The back of a toy robot's head closes the head and holds its loudspeaker. Datum: head's middle, seam plane; places are (sideways, up) in mm.

- Front shell: outline 106 mm wide and 72 mm high, wall 1.8 mm. Its 4.6 mm bosses at (±28, 23) and (±39, −16) end 4.2 mm in front of the seam. Screws are 2.3 × 8 mm, from behind.
- Loudspeaker: 28 mm across, rim facing back at 33.5 mm behind the seam, glued. Sound leaves to the rear.
- Torso: an oval opening with half axes of 21.6 and 16.6 mm in a 1.8 mm wall, top face 35 mm down. The head must not turn in it, and ten wires pass. The torso parts in the seam plane too, and its halves close round the neck once the head is shut.
- Ear caps: flange 35.8 mm across and 1 mm thick, from 48.4 mm out. Trapped, not glued, and kept upright by a 2.2 mm notch.
- Top panel: 44 × 42 mm, with feet at (±10, 24), 19 mm behind the seam.
- Must survive drops; 200,000 a year.

Three neighbours, the two ear caps and the top panel, have to be caught when the head closes, so I use the seam itself as the clamp. Half grooves take the ear flanges, with a small key in each for the notch. A half collar with a groove makes half of the neck, and the torso's rim closes into it afterwards. Since the collar is oval, the head can't turn, and its bore still leaves half axes of 20 and 15 mm for wires.

The shell is ABS, 1.8 mm thick and 40 mm deep, moulded in one pull. A lip 1.2 mm high and half the wall thick enters the front shell, which hides the joint and keeps the edges level after a drop.

Four posts cross the seam to 5 mm in front of it and fit over the front bosses by 0.8 mm.

A ring with a ledge seats the speaker. Behind it are 19 holes of 1.8 mm in two circles and a centre. The outermost reach 11.9 mm from the middle, inside the ledge at 12.5. Two ribs carry the top panel's feet.

The model, in CadQuery:

```python
"""Head rear."""

import math
import cadquery as cq

FRONT, REAR = -1, 1  # the shells part in the plane y = 0
WALL = 1.8  # head and torso
THIN = 1.5  # the collar, between its groove and its bore
DRAFT = 0.6  # bosses, ribs and bores
SHELL_DRAFT = 1.5
STATIONS = 25  # sections of a lofted hull
LAP = 1.2  # height of the lip in a seam
GROOVE_W, GROOVE_D = 0.7, 0.35  # panel lines
FIT = 0.1  # gap round a trapped piece
SCREW = (2.3, 8, 4.4, 1.9)
SPIGOT = 0.8  # a boss enters the post that faces it
HEAD_Z = 159.5
HEAD_END = 53
HEAD_HALF = ((0, 36, 40, 2), (11, 35.4, 39.3, 2), (22, 33.4, 37, 2), (36, 28.3, 31.2, 2), (46, 22.8, 24.1, 2), (HEAD_END, 17.9, 17.9, 2))
HEAD_ROWS = (*((-x, *rest) for x, *rest in HEAD_HALF[:0:-1]), *HEAD_HALF)
BROW = (((0, 21.4), (24.5, 20.9)), ((24.3, 20.7), (34.5, 26.5)))  # panel lines, left half; one that starts on the middle is an arc
HEAD_SCREWS = ((-28, 23), (28, 23), (-39, -16), (39, -16))
HEAD_MEET = -5  # y where posts and bosses meet
GRILLE = ((0, 1), (5.5, 6), (11, 12))  # radius, holes
GRILLE_HOLE = 1.8
EAR = ((17.9, 48.4), (17.9, 49.4), (16.8, 49.7), (16.6, 54.8), (14.8, 56), (13.4, 60.1), (12.4, 60.7), (0, 61))  # (radius, x)
EAR_KEY = (2, 0.8)  # width of the key that keeps an ear upright, and depth of the ear's notch
CROWN_W = 44
CROWN_L = 42
CROWN_R = 5
CROWN_FEET, CROWN_FOOT_Z = (10, 19), 24
NECK_A, NECK_B, NECK_GROOVE, NECK_END = 23.5, 18.5, 2, -38.7  # half width, half depth
TORSO_TOP = 124.5
SPEAKER_Y = 33.5
SPEAKER_D = 28


def slope(degrees):
    return math.tan(math.radians(degrees))


def polar(radius, degrees):
    return radius * math.cos(math.radians(degrees)), radius * math.sin(math.radians(degrees))


def running(steps):
    """Running total, from 0."""
    run = [0]
    for step in steps:
        run.append(run[-1] + step)
    return run


def passed(run, at):
    """How many of the running totals lie at or before a place."""
    return sum(r <= at for r in run)


def upright(y):
    """A workplane in x and z, at y; it extrudes toward the front."""
    return cq.Workplane("XZ", origin=(0, y, 0))


def pin(at, d, start, end):
    """A round boss or hole of diameter d at start, widening toward the rear."""
    long = end - start
    return cq.Solid.makeCone(d / 2, d / 2 + long * slope(DRAFT), long, cq.Vector(at[0], start, at[1]), cq.Vector(0, 1, 0))


def stations(rows, wall=0.0, count=STATIONS):
    """Rows at even steps on curves through the given ones that never overshoot; with wall, those of the surface that far inside."""
    steps = [math.hypot(b[0] - a[0], max(abs(b[1] - a[1]), abs(b[2] - a[2]))) for a, b in zip(rows, rows[1:])]
    rates = [[(v - u) / h for u, v in zip(a, b)] for a, b, h in zip(rows, rows[1:], steps)]
    slopes = [rates[0], *([2 * p * q / (p + q) if p * q > 0 else 0 for p, q in zip(a, b)] for a, b in zip(rates, rates[1:])), rates[-1]]
    run, even = running(steps), []
    for i in range(count):
        at = run[-1] * i / (count - 1)
        k = min(passed(run, at), len(steps)) - 1
        t, h = (at - run[k]) / steps[k], steps[k]
        even.append([(1 + 2 * t) * (1 - t) ** 2 * a + t * (1 - t) ** 2 * h * p + t * t * (3 - 2 * t) * b + t * t * (t - 1) * h * q for a, b, p, q in zip(rows[k], rows[k + 1], slopes[k], slopes[k + 1])])
    out = []
    for i, (s, a, b, n) in enumerate(even):
        before, after = even[max(i - 1, 0)], even[min(i + 1, count - 1)]
        da, db = ((after[j] - before[j]) / (after[0] - before[0]) for j in (1, 2))
        along = wall * (da + db) / math.hypot(2, da + db)
        out.append((s + along, a - wall * math.hypot(1, da) + da * along, b - wall * math.hypot(1, db) + db * along, n))
    return out


def head_skin(side, wall=0.0, past=0.0):
    """Half of a smooth body lofted along x through rows of (place, half width, depth, fullness)."""
    sections = []
    for i, (s, a, b, n) in enumerate(stations(HEAD_ROWS, wall)):
        tilt = slope(DRAFT + 0.1) * (2 * i / (STATIONS - 1) - 1) ** 9  # the end faces have draft

        def place(u, w):
            return cq.Vector(s - tilt * w, side * w, u)

        lean, fine = slope(SHELL_DRAFT) * b, []
        for k in range(401):
            cos, rise = math.cos(k * math.pi / 400), math.sin(k * math.pi / 400) ** (2 / n) if 0 < k < 400 else 0
            fine.append(place((a - lean * rise) * math.copysign(abs(cos) ** (2 / n), cos), b * rise))
        if past:
            fine = [place(a + slope(SHELL_DRAFT) * past, -past), *fine, place(-a - slope(SHELL_DRAFT) * past, -past)]
        run = running((q - p).Length for p, q in zip(fine, fine[1:]))
        points = [fine[0]]
        for k in range(1, 14):
            at = run[-1] * k / 14
            j = passed(run, at) - 1
            points.append(fine[j] + (fine[j + 1] - fine[j]) * ((at - run[j]) / (run[j + 1] - run[j])))
        points.append(fine[-1])
        ways = [(place(-lean, way * b) - place(0, 0)).normalized() * (run[-1] / 14) for way in (1, -1)]
        curve = cq.Edge.makeSpline(points, tangents=ways, parameters=[float(k) for k in range(15)], scale=False)
        sections.append(cq.Wire.assembleEdges([curve, cq.Edge.makeLine(fine[-1], fine[0])]))
    return cq.Solid.makeLoft(sections)


def oval(a, b, levels):
    """An upright oval of half axes a and b, lofted through (z, how far it draws in)."""
    up, across = cq.Vector(0, 0, 1), cq.Vector(1, 0, 0)
    return cq.Solid.makeLoft([cq.Wire.makeEllipse(a - less, b - less, cq.Vector(0, 0, z), up, across) for z, less in levels], True)


def trimmed(features, skin):
    """Bosses and ribs, drawn over-long, cut off where they reach the surface skin (inside the wall)."""
    outside = cq.Workplane(origin=(0, 0.3, 0)).box(198, 99, 198, centered=(True, False, True)).cut(skin)
    return features.cut(outside)


def seam(skin, depth):
    """The outline of a skin in the parting, drawn out to the front: the lip of the rear shell."""
    parting = cq.Workplane(obj=skin).faces(">Y").val()
    return cq.Solid.extrudeLinear(parting, cq.Vector(0, -depth, 0))


def panel_lines(floor):
    """Grooves down to the surface floor."""
    (top, end), (a, b) = BROW
    drop = top[1] - end[1]
    radius = (end[0] ** 2 + drop**2) / (2 * drop)
    middle = top[1] - radius
    r0, r1 = radius - GROOVE_W / 2, radius + GROOVE_W / 2
    (x0, z0), (x1, z1) = ((end[0] * r / radius, middle + (end[1] - middle) * r / radius) for r in (r0, r1))
    arc = (
        upright(2)
        .moveTo(-x1, z1)
        .threePointArc((0, middle + r1), (x1, z1))
        .lineTo(x0, z0)
        .threePointArc((0, middle + r0), (-x0, z0))
        .close()
        .extrude(-45)
    )
    lines = (
        upright(2)
        .transformed(
            offset=((a[0] + b[0]) / 2, (a[1] + b[1]) / 2, 0),
            rotate=(0, 0, math.degrees(math.atan2(b[1] - a[1], b[0] - a[0]))),
        )
        .rect(math.dist(a, b), GROOVE_W)
        .extrude(-45)
        .mirror("YZ", union=True)
    )
    return arc.union(lines).cut(floor)


def crown_plan(grow, low):
    """The crown's outline, which narrows a little away from the seam."""
    x, y = CROWN_W / 2 + grow, CROWN_L / 2 + grow
    end = x - y * slope(1)
    outline = (
        cq.Sketch()
        .polygon([(x, 0), (end, y), (-end, y), (-x, 0), (-end, -y), (end, -y), (x, 0)])
        .vertices(">Y or <Y")
        .fillet(CROWN_R + grow)
    )
    return cq.Workplane(origin=(0, 0, low)).placeSketch(outline).extrude(60 - low, taper=DRAFT)


def neck_bore():
    return oval(NECK_A, NECK_B, ((NECK_END - 1, NECK_GROOVE + THIN), (-26, NECK_GROOVE + THIN)))


def ear_seats():
    """The bores in the ends of the head, with the groove for the ear's flange."""
    (flange, x0), (_, x1), (barrel, x2) = EAR[:3]
    profile = [
        (x0 - 3, 0),
        (x0 - 3, barrel - 0.6),
        (x0 - 0.3, barrel - 0.6),
        (x0 - 0.05, flange + FIT),
        (x1 + FIT, flange + FIT),
        (x2 + FIT, barrel + FIT),
        (80, barrel + FIT),
        (80, 0),
    ]
    return cq.Workplane("XZ").polyline(profile).close().revolve(360, (0, 0, 0), (1, 0, 0)).mirror("YZ", union=True)


def head_shell(features):
    top = TORSO_TOP - HEAD_Z
    neck = oval(NECK_A, NECK_B, ((NECK_END, NECK_GROOVE + THIN + 0.4), (NECK_END + 0.14, 0.5), (top - WALL - 0.55, 0.5), (top - WALL - 0.27, NECK_GROOVE), (top, NECK_GROOVE), (top + 0.2, 0), (-24, 0)))
    collar = cq.Workplane(obj=neck).intersect(cq.Workplane().box(99, 99, 99, centered=(True, False, True)))
    ribs = (  # behind the ears' flanges
        cq.Workplane("XZ")
        .polyline([(EAR[0][1] - 1.2, 15), (EAR[0][1] - 2, 26), (EAR[1][1], 26), (EAR[1][1], 15)])
        .close()
        .revolve(180, (0, 0, 0), (-1, 0, 0))
        .mirror("YZ", union=True)
        .intersect(head_skin(REAR, WALL * 0.7))
    )
    shelves = (
        upright(CROWN_FEET[1] + 14)
        .pushPoints([(x, CROWN_FOOT_Z - 1.97) for x in (-CROWN_FEET[0], CROWN_FEET[0])])
        .rect(1.5, 4.06)
        .extrude(16, taper=DRAFT)
    )
    return (
        cq.Workplane(obj=head_skin(REAR))
        .union(collar)
        .union(seam(head_skin(FRONT, WALL / 2), LAP))
        .cut(head_skin(REAR, WALL, 0.4 + LAP))
        .union(ribs)
        .union(trimmed(shelves.union(features), head_skin(REAR, WALL / 2)))
        .cut(neck_bore())
        .cut(crown_plan(FIT, CROWN_FOOT_Z + 1))
        .cut(ear_seats())
        .cut(panel_lines(head_skin(REAR, GROOVE_D)))
    )


r = SPEAKER_D / 2
features = (  # the speaker's seat and the screw posts
    cq.Workplane("XY")
    .polyline([(r + 1.3, SPEAKER_Y - 2.5), (r + 1.5, 45), (r - 1.7, 45), (r - 1.5, SPEAKER_Y), (r + FIT, SPEAKER_Y), (r + 0.2, SPEAKER_Y - 2.5)])
    .close()
    .revolve(360, (0, 0, 0), (0, 1, 0))
)
for at in HEAD_SCREWS:
    features = features.union(pin(at, SCREW[2] + 2.8, HEAD_MEET, 45))

rear = head_shell(features)

seat = HEAD_MEET + SPIGOT + 1.4  # where the screw's head bears
for at in HEAD_SCREWS:
    rear = rear.cut(pin(at, SCREW[2] + 0.4, seat, 45))
rear = rear.cut(upright(HEAD_MEET).pushPoints(HEAD_SCREWS).circle((SCREW[0] + 0.25) / 2).extrude(-3))
rear = rear.cut(upright(HEAD_MEET + SPIGOT).pushPoints(HEAD_SCREWS).circle((2 * SCREW[0] + 0.2) / 2).extrude(SPIGOT + 1))

grille = [polar(radius, 90 + 360 * k / count) for radius, count in GRILLE for k in range(count)]
rear = rear.cut(upright(SPEAKER_Y).pushPoints(grille).circle(GRILLE_HOLE / 2).extrude(SPEAKER_Y - 45))

key_x = (EAR[0][1] + EAR[1][1]) / 2
keys = (  # keys for the ears
    upright(EAR[0][0] + 0.5)
    .pushPoints([(key_x, 0), (-key_x, 0)])
    .rect(EAR[1][1] - EAR[0][1] + 0.8, EAR_KEY[0])
    .extrude(0.5 + EAR_KEY[1] - FIT, taper=DRAFT)
)
result = rear.union(keys)
```
